Each corner of a 150 kg machine rolls on a bought swivel castor, and this part ties the castor to the frame. Take the frame's outer corner as datum, x along the long side and y along the short side. Two 38 mm square tubes form the corner: one fills y = 0 to 38, the other x = 0 to 38. Their undersides are level.

The castor's swivel axis is at x 48, y 62. Its top plate is 77 x 67 mm and 2.5 mm thick, with four 8.2 mm holes at 61.5 x 51.5 mm, the longer sides along x. M8 x 12 bolts with 1.4 mm washers go in from below; they must not touch the tubes, and there is no room for a spanner above. On an uneven floor one castor can carry 75 kg, with its wheel trailing 34 mm to any side. Keep within the frame's outline. We need 160 a year.

The castor's axis lies inside the corner, so the part has to reach inward from the tubes and bear bending. I use a flat S235 plate, 90 x 80 x 9.53 mm, laser cut and welded under both tubes. Centred on the castor, it starts 3 mm inside the frame's end and 22 mm inside its front, and overlaps both tubes.

The worst case is a wheel trailing straight inward from the front tube, with that tube alone holding the plate. 736 N x 58 mm on a section 74 mm wide, net of its two holes, gives 38 MPa.

Four M8 threads are tapped straight into the plate at 61.5 x 51.5 mm, so no nuts are needed above. The bolts enter 12 - 2.5 - 1.4 = 8.1 mm, which is more than six turns, and end 1.4 mm short of the tubes. The corners are rounded to 4 mm.

CAD program (build123d, mm):

```python
"""Castor pad. The origin is on the castor's swivel axis, at the pad's underside; z points up to the tubes."""

from build123d import *

PAD_T = 9.53
PAD_L, PAD_W = 90, 80
CASTOR_HOLES = (61.5, 51.5)


def slab(w, h, r, z0, z1, mode=Mode.ADD, at=(0, 0)):
    """A rectangle with round corners, from z0 to z1."""
    with BuildSketch(Plane.XY.offset(z0)) as outline:
        with Locations(at):
            RectangleRounded(w, h, r)
    extrude(outline.sketch, z1 - z0, mode=mode)


with BuildPart() as pad:
    slab(PAD_L, PAD_W, 4, 0, PAD_T)
    with GridLocations(*CASTOR_HOLES, 2, 2):
        Hole(8 / 2)

result = pad.part
```
